A laser scanner hangs below the end of a boom; this part joins the two and also carries an inertial sensor, which must move exactly as the scanner does. Datum is the boom's underside, depths downward. The boom runs fore and aft and has a 10.2 mm slot along its underside. A bought angle bracket holds your front face with one M8 screw at 22 mm. The scanner's plate sits on your rear face with two M6 screws, at 42.5 and 112.5 mm. It wraps your sides by 3 mm in a groove 45.5 mm wide. The inertial sensor, 36 mm wide, goes on your right side, centred at 67.5 mm, with two M5 screws 54 mm apart and two 4 mm dowels 28 mm apart, all in one upright line. Payload is 5 kg, 117 mm behind the rear face, at up to 1.5 g. Outdoors; two a year.

The groove gives the width, so I start from 45 mm square bar in 6061 and let it hang 132 mm down. That leaves 19.5 mm below the lowest screw. Strength hardly matters: 5 × 9.81 × 1.5 × 0.14 = 10.3 N·m makes under 1 MPa in a solid 45 mm section. What counts is where the seats and holes lie, so these are machined on a mill; the bar's own sides stay.

With a single M8 screw in front, the hanger could turn on the boom. A tongue 10 mm wide and 3 mm high, milled across the top, lies in the boom's slot and stops that.

The scanner's plate covers the rear 3 mm of each side. The inertial sensor is therefore centred on the 42 mm that remain, 21 mm from the front face. Its dowel holes are reamed, 6 mm deep, so that it returns to the same angle.

All threads are blind, tapped 14 mm deep in 18 mm holes. The part is anodised.

The part in CadQuery (millimetres):

```python
"""Scanner hanger. It hangs from z = 0; its tongue lies in the boom's slot."""

import cadquery as cq

TAP_DRILL = {4: 3.3, 5: 4.2, 6: 5, 8: 6.8, 12: 10.5, 16: 14.5}
DOWEL_DRILL = {4: 3.8, 6: 5.8}
profile_w = 45
boom_z = 1810
small_gusset_holes = (22,)
hanger_w = 45
hanger_l = 132
tongue_w, tongue_h, hanger_tap_l, hanger_drill_l = 10, 3, 14, 18
groove_h = 3
adapter_screw_vs = (25, -45)
imu_screws = 54
imu_dowels = 28
sensor_dowel, dowel_seat, dowel_drill_l = (4, 10), 6, 8
imu_y = (groove_h - hanger_w) / 2  # from the hanger's front face
boom_under = boom_z - profile_w / 2
scanner_z = 1720

ON_BASE = (True, True, False)

front = cq.Workplane("ZX", origin=(0, hanger_w / 2, -small_gusset_holes[0]))
rear = cq.Workplane("XZ", origin=(0, -hanger_w / 2, scanner_z - boom_under))
imu_seat = cq.Workplane("YZ", origin=(hanger_w / 2, hanger_w / 2 + imu_y, scanner_z - boom_under))

hanger = (
    cq.Workplane("XY", origin=(0, 0, -hanger_l))
    .box(hanger_w, hanger_w, hanger_l, centered=ON_BASE)
    .union(cq.Workplane("XY").box(tongue_w, hanger_w, tongue_h, centered=ON_BASE))
    .copyWorkplane(front)
    .pushPoints([(0, 0)])
    .cboreHole(TAP_DRILL[8], 8, hanger_tap_l, hanger_drill_l)
    .copyWorkplane(rear)
    .pushPoints([(0, v) for v in adapter_screw_vs])
    .cboreHole(TAP_DRILL[6], 6, hanger_tap_l, hanger_drill_l)
    # the inertial unit's seat
    .copyWorkplane(imu_seat)
    .pushPoints([(0, -imu_screws / 2), (0, imu_screws / 2)])
    .cboreHole(TAP_DRILL[5], 5, hanger_tap_l, hanger_drill_l)
    .copyWorkplane(imu_seat)
    .pushPoints([(0, -imu_dowels / 2), (0, imu_dowels / 2)])
    .cboreHole(DOWEL_DRILL[sensor_dowel[0]], sensor_dowel[0], dowel_seat, dowel_drill_l)
)

result = hanger
```
